Air from a tipping waste-water tank passes through a 44 mm hole in an upright metal sheet to a vacuum motor, and both faces of that sheet need a seal round the hole. On the tank side the gap to a flat port flange, 74 mm across with a 38 mm bore, is 13 mm, and up to 4.5 mm more if the moulded tank has shrunk; this joint opens each time the tank tips and must close again by itself. The tank's hinge lies 455 mm behind the flange's face and 161 mm below its middle. On the other side the motor's flat face, with a 40 mm inlet, stands 15 mm off on rubber mounts and shakes. Suction reaches 11.8 kPa and can draw the tank's wall, with the port, back by up to 4 mm; the air is damp, and two seals a machine make 600 a year.

The joint has no screws and its gaps vary, so the seal must be soft and thick. I take a plain ring of closed-cell foam (EPDM), which neither passes air nor soaks up water, glued to the sheet so that it stays there when the tank tips away.

It is 20 mm thick. Against the port it is squeezed to 13 mm; alone it would still touch the shortest tank, at about 17.5 mm, while the motor is off. Against the motor it is squeezed to 15 mm, soft enough not to carry the shaking into the sheet. One thickness thus serves both sides, but for short tanks, which get a second ring.

The tank side needs two things more. Under suction the shortest tank's gap can grow to 17.5 + 4 = 21.5 mm, 1.5 mm more than the ring is thick, and with this ring alone the joint would leak. So the gap is measured on each machine before the ring is glued on, with a lump of putty that the closing tank flattens against the sheet. Where it is over 14 mm, a ring of the same foam and outline, 5 mm thick, is glued under this one. Under suction a gap of 14 mm then leaves the single ring 20 - 18 = 2 mm of squeeze, and the widest gap leaves the pair 25 - 21.5 = 3.5 mm. Foam that stays squeezed can lose about a quarter of its squeeze for good, here 6 / 4 = 1.5 mm and 7.5 / 4 = 1.9 mm, so both still touch.

Nor does the flange come square on: while it squeezes the foam by 7 mm it slides 7 x 455 / 161 = 20 mm down its face, and up to 11 x 455 / 161 = 31 mm where there are two rings, which would drag and wear bare foam. The face toward the tank is therefore covered with self-adhesive slippery film (UHMW polyethylene), 0.1 mm thick and cut to the same ring.

The outside is 74 mm, the full width of the port's flange, and the hole is 44 mm, as in the sheet. That leaves a 15 mm wide band, which bears on the flange even if the tank closes a few millimetres off centre. Flat sheet cut by laser needs no tool.

CAD program (CadQuery, mm):

```python
"""Vacuum gasket."""

import cadquery as cq

PORT_D = 44
GASKET_T = 20  # on the tank side slippery film covers its face, and a ring 5 thick goes under it where the gap is over 14

gasket = cq.Workplane("XY").circle(37).circle(PORT_D / 2).extrude(GASKET_T)

result = gasket
```
